Two hidden links in each leg of a toy robot keep the shoe level while the leg swings 10° each way. Design the link; all four are alike.

Depths run from the leg's middle plane toward the body, heights from the floor.
- Hip axis at 74, ankle axis at 22. The links stand 7.7 mm before and behind the line between them.
- Upper hole: 2.1 mm, at 69 high, blind, from 6.7 to 11.9 deep, open toward the leg.
- Lower hole: 2.1 mm, at 17 high, bearing from 15.2 to 17.1 deep and flared beyond, open toward the body.
- The link may reach 2 mm past the middle plane, away from the body. It must stay inside the leg's skin at 22.8 deep, and pass outside the shoe, whose side reaches 19.3.
- A child may twist the foot with 0.34 N·m.
- No separate fasteners: the closed leg keeps the links in. 400,000 a year.

The two holes are 52 mm apart in height, the same as hip and ankle, so any rigid link between them makes a parallelogram. They open opposite ways, which asks for a Z. One piece of 2 mm wire with two bends does it, and its ends are the pivots.

The twist is shared as a couple across 15.4 mm: 340 / 15.4 = 22 N in each link. The upper bend swings about 9.3 mm off the line of pull, so the wire sees 22 × 9.3 / 0.785 = 260 MPa. Spring steel takes that without a permanent set.

The bends have a 4 mm radius on the centre line. The upper end runs 7.2 mm straight and stops 0.2 short of the blind hole's floor. The lower runs 4.2 mm and stands out past its bearing. Both tips are chamfered 0.2 mm to find their holes, and the wire is blackened.

The model, in CadQuery:

```python
"""Link. A Z of spring wire, X inward from the leg's middle and Y up. Two inside the leg, one before and one behind its hip-ankle line, keep the shoe level with the torso."""

import math
import cadquery as cq

ANKLE_Z = 22
HIP_Z = 74
LINK_DROP = 5
LINK_D = 2
LINK_BEND = 4
LINK_CHAMFER = 0.2
LINK_TOP = (4.5, 11.7)
LINK_FOOT = (17.2, 13)
LINK_RUN, LINK_RISE = LINK_FOOT[0] - LINK_TOP[0], HIP_Z - ANKLE_Z - 2 * LINK_BEND
LINK_MIDDLE = math.sqrt(LINK_RUN ** 2 + LINK_RISE ** 2 - (2 * LINK_BEND) ** 2)
LINK_ANGLE = 90 + math.degrees(math.atan2(LINK_RUN, LINK_RISE) + math.atan2(2 * LINK_BEND, LINK_MIDDLE))

top = HIP_Z - LINK_DROP
bottom = ANKLE_Z - LINK_DROP


def upper(angle):
    """The point of the upper bend after a turn of angle."""
    a = math.radians(90 + angle)
    return LINK_TOP[0] + LINK_BEND * math.cos(a), top - LINK_BEND + LINK_BEND * math.sin(a)


def lower(angle):
    """The point of the lower bend with a turn of angle left."""
    a = math.radians(270 + angle)
    return LINK_FOOT[0] + LINK_BEND * math.cos(a), bottom + LINK_BEND + LINK_BEND * math.sin(a)


path = (
    cq.Workplane("XY")
    .moveTo(LINK_TOP[1], top)
    .lineTo(LINK_TOP[0], top)
    .threePointArc(upper(LINK_ANGLE / 2), upper(LINK_ANGLE))
    .lineTo(*lower(LINK_ANGLE))
    .threePointArc(lower(LINK_ANGLE / 2), (LINK_FOOT[0], bottom))
    .lineTo(LINK_FOOT[1], bottom)
)

link = (
    cq.Workplane("YZ", origin=(LINK_TOP[1], top, 0))
    .circle(LINK_D / 2)
    .sweep(path)
    .faces("%PLANE")
    .edges()
    .chamfer(LINK_CHAMFER)
)

result = link
```
